Please design the stop that limits four valve fingers at a vacuum pump's outlet. The fingers are spring steel, 0.3 mm thick, with an elastic modulus of 193 GPa, and lie side by side at 20 mm pitch. Their stress must stay below 350 MPa when they lie against the stop, 71 times a second. Each should lift at least 2.5 mm over its port.

Take the line of the four M5 clamping screws as datum; they stand at ±10 and ±30 mm along it. The port centres lie 29 mm in front, and the fingers end 38 mm in front. Their roots, up to 3.5 mm in front, must stay clamped flat. The pocket around them is 92 mm wide, reaches from 13 mm behind the screws to 43 mm in front, and is 19 mm deep. Hot oil and air pass through. Yearly need: 400.

The fingers' stress sets the curve. At 350 MPa the radius may not fall below 193,000 x 0.15 / 350 = 83 mm. I give the face that they touch 102 mm, which makes 284 MPa.

The plate stays flat to 4.3 mm in front of the screws, so the roots are clamped. It then curves through 11 degrees and runs on straight, which leaves 2.9 mm over the port centres. It ends 37.6 mm in front, almost level with the finger tips, so the whole pad is backed.

One plate, 80 mm wide, serves all four fingers and leaves 6 mm to the pocket on each side. Four 5.5 mm holes take the screws. It is 2 mm DC01, laser cut, pressed to the radius between a punch and die, as the 43 mm blank is too short for bending rolls, and tumbled, so that no sharp edge meets the fingers.

The part in build123d (millimetres):

```python
"""Reed stop."""

from math import cos, radians, sin
from build123d import *

CLEAR = {5: 5.5, 6: 6.6, 8: 9}  # holes for screws
STOP_W = 80
REED_HEEL = 5
REED_ROOT = -14
FINGER_L = 38
STOP_T = 2
STOP_R = 100
REED_LIFT = 11
X = Vector(1, 0, 0)


def polar(radius, angle, about=(0, 0)):
    return about[0] + radius * cos(radians(angle)), about[1] + radius * sin(radians(angle))


REEDS_AT, FINGERS_AT = (-20, 20), (-10, 10)
PORTS_AT = [r + f for r in REEDS_AT for f in FINGERS_AT]


def strip(points, thickness, radius, width):
    """Bent sheet from the (y, z) corners of its middle line."""
    with BuildPart() as sheet:
        with BuildLine(Plane.YZ) as path:
            FilletPolyline(*points, radius=radius + thickness / 2)
        with BuildSketch(Plane(path.line @ 0, x_dir=X, z_dir=path.line % 0)):
            Rectangle(width, thickness)
        sweep()
    return sheet.part


knee = (REED_ROOT, STOP_T / 2)
with BuildPart() as stop:
    add(strip([(REED_HEEL, STOP_T / 2), knee, polar(FINGER_L + knee[0], 180 - REED_LIFT, knee)], STOP_T, STOP_R, STOP_W))
    with Locations(*[(x, 0) for x in PORTS_AT]):
        Hole(CLEAR[5] / 2)

result = stop.part
```
